The user of a syringe pump sets the limits of its travel by hand, and this part is the limit: the pusher runs into it and stalls.
- Sits on a hardened, ground rod of 9.98 mm; must slide freely when loose and lock anywhere without marking the rod.
- Holds 650 N along the rod, the most the motor can push.
- Locked and freed with a 2.5 mm hex key, from the front.
- At the end of travel it stands in a recess 22 mm deep, whose inner wall and ceiling are 11.5 mm from the rod's axis; the deck is 12 mm below the axis, and the front is open.
- Every millimetre of its length is lost to the travel.
- Wiped with 70% ethanol.
- Two per pump, 3,000 a year.

A set screw would bite into the rod, so I use a slit collar that closes all round it. It is turned from 303 stainless, which machines well and stands the ethanol, then slit and drilled.

The outside is 22 mm, 0.5 mm clear of the recess, and the length 8 mm, just enough for an M3 cap screw with its 6 mm counterbore. The bore is 10 mm, so it slides with 0.02 mm of play. A 1.2 mm slit on one side lets it close.

The screw lies across the slit, 8.2 mm from the axis, with 1.5 mm of wall between its hole and the bore. Its head stands 1.6 mm out of the round, so the collar must go into the recess with the screw level: the head then clears the ceiling by 0.5 mm, but tipped up by more than about 5° it strikes. At 1.5 N m it pulls with about 2.5 kN. Counting that once on each half, with a friction of 0.15, the grip is 750 N; to be tested against the 650 N.

The model, in FreeCAD:

```python
"""Stop collar. The rod runs along z; up is -x, and the front is +y."""

import FreeCAD as App
import Part
from FreeCAD import Vector

ROD_D = 10
STOP_D, STOP_T, STOP_SCREW, STOP_SEAT, STOP_SLIT = 22, 8, 8.2, 3.5, 1.2
X = Vector(1, 0, 0)
Z = Vector(0, 0, 1)


def block(x, y, z):
    """A box between two values of each of x, y and z."""
    return Part.makeBox(x[1] - x[0], y[1] - y[0], z[1] - z[0], Vector(x[0], y[0], z[0]))


def drilled(d, depth, x, y):
    """A drill along y that goes down from this x and y."""
    drill = Part.makeCylinder(d / 2, depth).rotated(Vector(), X, -90)
    return drill.translated(Vector(x, y - depth, 0))


collar = Part.makeCylinder(STOP_D / 2, STOP_T, Vector(0, 0, -STOP_T / 2))
collar = collar.makeChamfer(0.5, [e for e in collar.Edges if isinstance(e.Curve, Part.Circle)])
collar = collar.cut(Part.makeCylinder(ROD_D / 2, 2 * STOP_T, Vector(0, 0, -STOP_T)))
# The seams of the round faces go where the slit removes them
collar = collar.rotated(Vector(), Z, 180)
collar = collar.cut(block((-STOP_D, 0), (-STOP_SLIT / 2, STOP_SLIT / 2), (-STOP_T, STOP_T)))
for d, start, depth in ((6, STOP_D, STOP_D - STOP_SEAT), (3.4, STOP_SEAT, STOP_SEAT), (3, 0, STOP_D)):
    collar = collar.cut(drilled(d, depth, -STOP_SCREW, start))

result = collar
Part.show(result)
```
